A sprung contact shoe under a rail cart rides on a conductor rail. Two upright posts carry it and also lead its current up. Heights are from the shoe's top face, with the shoe hanging at rest.
- The shoe has an M10 thread through 12 mm of copper for each post.
- Each post slides in a 16 mm bore of an insulating guide block, from 62 to 162 mm.
- On top, a 10 mm copper bridge with 11 mm holes joins the posts and rests on the guide. On it go a 4 mm cable lug and an M10 locking nut 11.4 mm high.
- A spring of 24 mm inside diameter surrounds the post below the guide and pushes with up to 146 N.
- The shoe may rise 25 mm and must then meet a firm stop.
- Each post carries up to 80 A.
- Needed: 160 a year, four a cart.

Brass conducts, slides well in the guide and turns easily, so one turned bar can be conductor, slide and stop.

The lower 37 mm is a 22 mm collar. It fits inside the spring, and after 25 mm of lift it meets the guide's underside: 62 - 25 = 37. Above it the post is 15.8 mm, with 0.2 mm of play in the bore, up to a shoulder at 162 mm where the bridge is clamped.

Both ends have M10 threads. The foot is 11 mm long, so it stays within the shoe's 12 mm. The top is 28 mm, for 25.4 mm of bridge, lug and nut. Undercuts of 7.8 mm let both threads tighten up to their shoulders. They are the smallest section, and 80 A on 48 mm² is 1.7 A/mm². A 6 mm cross hole in the collar takes a bar to screw the post in.

CAD program (CadQuery, mm):

```python
"""Collector post."""

import cadquery as cq

SHOE_Z = 48
SHOE_T = 32
SHOE_LIFT = 25
POST_D = 16
POST_COLLAR = 22
GUIDE_Z = 142
GUIDE_H = 100
ARM_Z = GUIDE_Z + GUIDE_H
SHOE_SPRING = dict(wire=2.5, outer=29, coils=6, fitted=GUIDE_Z - SHOE_Z - SHOE_T, free=78)

POST_L, POST_FOOT, POST_STUD, POST_RELIEF, POST_ROOT = ARM_Z - SHOE_Z - SHOE_T, 11, 28, 2, 3.9
POST_STOP = SHOE_SPRING["fitted"] - SHOE_LIFT
POST_R = POST_D / 2 - 0.1
POST_TOMMY, POST_TOMMY_Z = 6, 18

post = (
    cq.Workplane("XZ")
    .moveTo(0, -POST_FOOT)
    .lineTo(5 - 1, -POST_FOOT)
    .lineTo(5, -POST_FOOT + 1)
    .lineTo(5, -POST_RELIEF)
    .lineTo(POST_ROOT, -POST_RELIEF)
    .lineTo(POST_ROOT, 0)
    .lineTo(POST_COLLAR / 2, 0)
    .lineTo(POST_COLLAR / 2, POST_STOP - 0.5)
    .lineTo(POST_COLLAR / 2 - 0.5, POST_STOP)
    .lineTo(POST_R + 0.5, POST_STOP)
    .tangentArcPoint((POST_R, POST_STOP + 0.5), relative=False)
    .lineTo(POST_R, POST_L - 0.5)
    .lineTo(POST_R - 0.5, POST_L)
    .lineTo(POST_ROOT, POST_L)
    .lineTo(POST_ROOT, POST_L + POST_RELIEF)
    .lineTo(5, POST_L + POST_RELIEF)
    .lineTo(5, POST_L + POST_STUD - 1)
    .lineTo(5 - 1, POST_L + POST_STUD)
    .lineTo(0, POST_L + POST_STUD)
    .close()
    .revolve(360, (0, 0, 0), (0, 1, 0))
)

# for the bar that screws it in
tommy = (
    cq.Workplane("YZ", origin=(0, 0, POST_TOMMY_Z))
    .circle(POST_TOMMY / 2)
    .extrude(POST_COLLAR, both=True)
)

result = post.cut(tommy)
```
